Five brackets hold each side guard of a submersible to its hull, and this one joins the guard's rail to a flat round pad of cast aluminium, 32 mm across with a 16 mm bore in its centre, on the hull's side. An M10 bolt in the pad's centre, with a 20 mm washer, closes the hull and clamps the bracket with at least 3 kN; from that centre the axis of the rail, a level 14 mm tube of stainless 316, passes 74 mm out and 100 mm up. The bracket is welded to the rail before the guard is offered up, so the weld's distortion must be taken up at the bolt, and its share of the load when the vehicle is carried is about 50 N upward, in seawater, with 50 made a year.

The bracket has to lie flat on the pad and then reach out and up to the rail. A strip with one bend does that. I cut it from 3 mm 316, 20 mm wide, and bend it by about 40 degrees on a 3 mm inside radius, 11 mm from the bolt's centre, so the foot stays on the pad.

The leg then runs straight at the rail and stops square, 0.1 mm short of the tube, ready to weld.

The hole is 12 mm for the M10 bolt, which gives 1 mm each way for what the guard draws in welding. The 20 mm washer still covers about 200 mm² round it, so 3 kN presses on the bracket with 15 MPa. Under the bracket the pad's 16 mm bore leaves about 113 mm² of that, so the pad bears some 27 MPa, which is little for cast aluminium.

50 N at about 70 mm from the bend is 3.5 N m. On a 20 × 3 mm section that makes some 117 MPa, against about 205 MPa yield for 316.

The part in build123d (millimetres):

```python
"""Side stay, lying on its pad: the origin is the bolt's centre on the pad's face, x points up and z out from the hull. POD_PAD_X, RAIL_X and RAIL_Z count from the hull's centre."""

from math import atan2, degrees, hypot, sqrt
from build123d import *

POD_PAD_X = 244
TUBE_D = 14
COPE_BACK = 3
RAIL_X = 318
RAIL_Z = 100
STAY_W, STAY_T, STAY_FOOT, STAY_BEND = 20, 3, 11, 3
SIDE_STAY_HOLE = 12
STAY_NOTCH_R = 7.3
STAY_NOTCH_BACK = 0.9
PINGER_ALONG = 76
CLIP_HOLE = 6.6


def outline(points, plane=Plane.XZ):
    """A sketch through corners (u, v) or (u, v, radius)."""
    with BuildSketch() as shape:
        with BuildLine():
            Polyline([p[:2] for p in points], close=True)
        make_face()
        for u, v, radius in (p for p in points if len(p) > 2):
            fillet(shape.vertices().sort_by_distance((u, v, 0))[0], radius)
    return plane * shape.sketch


TIE_SEAT = Plane((POD_PAD_X, 0, 0), x_dir=(0, 0, 1), z_dir=(1, 0, 0))


def stay_sizes(seat, tube_axis, hole, back=TUBE_D / 2 + 0.1):
    """Bend angle, leg length, sideways offset and bolt hole of a stay whose foot lies on seat and whose end stops back from a tube's axis."""
    end = seat.to_local_coords(Vector(tube_axis))
    run, rise, mid = end.X - STAY_FOOT, end.Z - STAY_T - STAY_BEND, STAY_BEND + STAY_T / 2
    length = sqrt(run**2 + rise**2 - mid**2)
    short = 1 - back / hypot(length, end.Y)
    return degrees(atan2(rise, run) + atan2(mid, length)), length * short, end.Y * short, hole


def stay_leg(length, offset, notched, clip_hole):
    """The leg in the flat, from the end of the bend, and half its width there."""
    way = Vector(length, offset).normalized()
    side, root = way * (STAY_W / 2), STAY_W / 2 / way.X
    with BuildSketch() as leg:
        Polygon((0, -root), (length + side.Y, offset - side.X), (length - side.Y, offset + side.X), (0, root), align=None)
        if notched:
            with Locations(Vector(length, offset) + way * (COPE_BACK - STAY_NOTCH_BACK)):
                Circle(STAY_NOTCH_R, mode=Mode.SUBTRACT)
        if clip_hole:
            with Locations(way * PINGER_ALONG):
                Circle(CLIP_HOLE / 2, mode=Mode.SUBTRACT)
    return leg.sketch, root


def stay_foot(root, hole):
    with BuildSketch() as foot:
        Circle(STAY_W / 2)
        Polygon((0, -STAY_W / 2), (STAY_FOOT, -root), (STAY_FOOT, root), (0, STAY_W / 2), align=None)
        Circle(hole / 2, mode=Mode.SUBTRACT)
    return foot.sketch


def bent_stay(angle, length, offset, hole, notched=False, clip_hole=False):
    leg, root = stay_leg(length, offset, notched, clip_hole)
    hinge = Axis((STAY_FOOT, 0, STAY_T + STAY_BEND), (0, -1, 0))
    with BuildPart() as stay:
        extrude(stay_foot(root, hole), STAY_T, dir=(0, 0, 1))
        revolve(outline([(-root, 0), (root, 0), (root, STAY_T), (-root, STAY_T)], Plane.YZ.offset(STAY_FOOT)), hinge, angle)
        with BuildSketch(stay_plane(angle)):
            add(leg)
        extrude(amount=STAY_T)
    return stay.part


def stay_plane(angle):
    """The underside of a stay's leg."""
    return Plane(Pos(STAY_FOOT, 0, STAY_T + STAY_BEND) * Rot(0, -angle, 0) * Pos(0, 0, -STAY_T - STAY_BEND))


SIDE_STAY = stay_sizes(TIE_SEAT, (RAIL_X, 0, RAIL_Z), SIDE_STAY_HOLE)

result = bent_stay(*SIDE_STAY)
```
